Under the cabinet skin of our delivery robot runs a trim band that also holds range sensors. Yours covers the rear, right side and front in one visible run; another covers the left. From the robot's centre, x right, y forward, heights above the floor:

It lies on a floor pan's rims, 247.5 mm out at the side and 367.5 at the ends, with open corners of 47.5 mm radius. The skin above starts at 371 mm; the sensor slot below needs everything under 300 free. At both ends the left band stops at x = -169.

The pan has M4 nuts at 332 mm high: x = ±97 at both ends and y = ±170 on the side. Sensors push in from outside: 16 mm ones in the middle of both corners at 346 high, and a 28 mm one on the side at y = 272, 339 high. Trolleys bump it and cleaners wipe it. 200 yearly.

One strip without a joint looks best and leaves no seams for dirt. I laser it flat from 1.5 mm aluminium 5052, which rolls round the corners without cracking and is stiff enough where it bridges them. Then it is brushed, rolled and powder coated white.

The inside radius is 47.5 mm, so it lies flat on the rims. It is 70 mm high, from 300 to 370 mm, which leaves 1 mm under the skin and keeps the scanner slot free. Both ends stop at x = -167, for a 2 mm gap to the other band.

Six M4 screws hold it. Their holes are 5.2 mm, because the errors of two rolled corners add up along a strip about 1.5 m long and the last holes would otherwise miss their nuts. The sensor holes are 16 and 28 mm. The outer edges meet hands and cloths, so they are broken by 0.3 mm.

CAD program (build123d, mm):

```python
"""Right band."""

from build123d import *

SIDES = ENDS = (-1, 1)  # left and right; rear and front
WIDTH, LENGTH, CORNER = 500, 740, 50
SIDE, END = WIDTH / 2, LENGTH / 2
BAND_LOW, BAND_TOP = 300, 370
SKIN = 1.5
SEAM = 2
EDGE_BREAK = 0.3  # on cut edges that a hand meets
SKIN_PLAY = 1  # between the skin and the frame's rims, taken up by foam pads; the band lies on the rims
DOOR_X = -168
BAND_SCREW_Z = 332
BAND_SCREW_X = 97
BAND_SCREW_Y = 170
SONAR_D = 16
CORNER_SONAR_Z = 346
SIDE_EYE_Y, SIDE_EYE_Z, SIDE_EYE_D = 272, 339, 28
LOOSE = {4: 5.2, 5: 6.4}  # in wrapped sheets, where bends add up
ON_FLOOR = (Align.CENTER, Align.CENTER, Align.MIN)
CUT = Mode.SUBTRACT


def outline(corners, plane=Plane.XY):
    """A face through corners (u, v) or (u, v, radius)."""
    turn = sum(a[0] * b[1] - a[1] * b[0] for a, b in zip(corners, [*corners[1:], corners[0]]))
    with BuildSketch(plane) as face:
        Polygon(*[tuple(c[:2]) for c in (corners if turn > 0 else corners[::-1])], align=None)
        for u, v, *radius in corners:
            if radius and radius[0]:
                fillet(face.vertices().sort_by_distance((u, v, 0))[0], radius[0])
    return face.sketch


def section(points, t, plane=Plane.XY):
    """Bent sheet in section, lying to the left of points (u, v) or (u, v, inside radius); the radius is t unless given."""
    ways = [(Vector(*b[:2]) - Vector(*a[:2])).normalized() for a, b in zip(points, points[1:])]
    near, far = [], []
    for (u, v, *radius), a, b in zip(points, [ways[0], *ways], [*ways, ways[-1]]):
        r, turn = (radius or [t])[0], a.cross(b).Z
        across = Vector(-a.Y - b.Y, a.X + b.X) * (t / (1 + a.dot(b)))
        radii = (0, 0) if abs(turn) < 1e-6 else (r + t, r) if turn > 0 else (r, r + t)
        near.append((u, v, radii[0]))
        far.append((u + across.X, v + across.Y, radii[1]))
    return outline(near + far[::-1], plane)


def level(z):
    return Plane.XY.offset(z)


def across(y):
    """The plane with x and z as its axes; its normal points to the rear."""
    return Plane.XZ.offset(-y)


def along(x):
    """The plane with y and z as its axes; its normal points to the right."""
    return Plane.YZ.offset(x)


def rods(plane, points, d, length, mode=Mode.ADD):
    """Round bosses that stand on the plane; a negative length goes against its normal."""
    with Locations(plane.offset(min(length, 0))), Locations(*[tuple(p) for p in points]):
        Cylinder(d / 2, abs(length), align=ON_FLOOR, mode=mode)


def holes(plane, points, d, depth):
    rods(plane, points, d, depth, CUT)


def break_edges(body, t, size, where=lambda edge: True):
    """Breaks the cut edges along both faces of a sheet of thickness t; the holes' rims are drawn square"""
    cut = body.faces().filter_by(lambda face: 2 * face.area < t * sum(e.length for e in face.edges()))
    rims = cut.edges()
    if size:
        chamfer([e for e in (body.faces() - cut).edges() if e in rims and not e.is_closed and where(e)], size)


def corner_place(s, e, z):
    """The middle of an upright corner of the band, with z pointing out."""
    out = Vector(s, e, 0).normalized()
    return Plane(origin=Vector(s * (SIDE - CORNER), e * (END - CORNER), z) + out * (CORNER - SKIN_PLAY), z_dir=out)


INSIDE_X, INSIDE_Y = SIDE - SKIN, END - SKIN
RIM_X, RIM_Y, RIM_R = INSIDE_X - SKIN_PLAY, INSIDE_Y - SKIN_PLAY, CORNER - SKIN - SKIN_PLAY
BAND_X, BAND_Y = RIM_X + SKIN, RIM_Y + SKIN
edge = EDGE_BREAK
s = 1
screws = (-BAND_SCREW_X, BAND_SCREW_X)
edge = edge

x = DOOR_X + s * SEAM / 2
points = [(x, -BAND_Y), (s * BAND_X, -BAND_Y, RIM_R), (s * BAND_X, BAND_Y, RIM_R), (x, BAND_Y)]
with BuildPart() as strip:
    extrude(section(points[::s], SKIN, level(BAND_LOW)), BAND_TOP - BAND_LOW)
    break_edges(strip, SKIN, edge)
    holes(across(END), [(u, BAND_SCREW_Z) for u in screws], LOOSE[4], LENGTH)
    holes(along(s * BAND_X), [(e * BAND_SCREW_Y, BAND_SCREW_Z) for e in ENDS], LOOSE[4], -s * SKIN)
    holes(along(s * BAND_X), [(SIDE_EYE_Y, SIDE_EYE_Z)], SIDE_EYE_D, -s * SKIN)
    for e in ENDS:
        holes(corner_place(s, e, CORNER_SONAR_Z), [(0, 0)], SONAR_D, -4 * SKIN)

result = strip.part
```
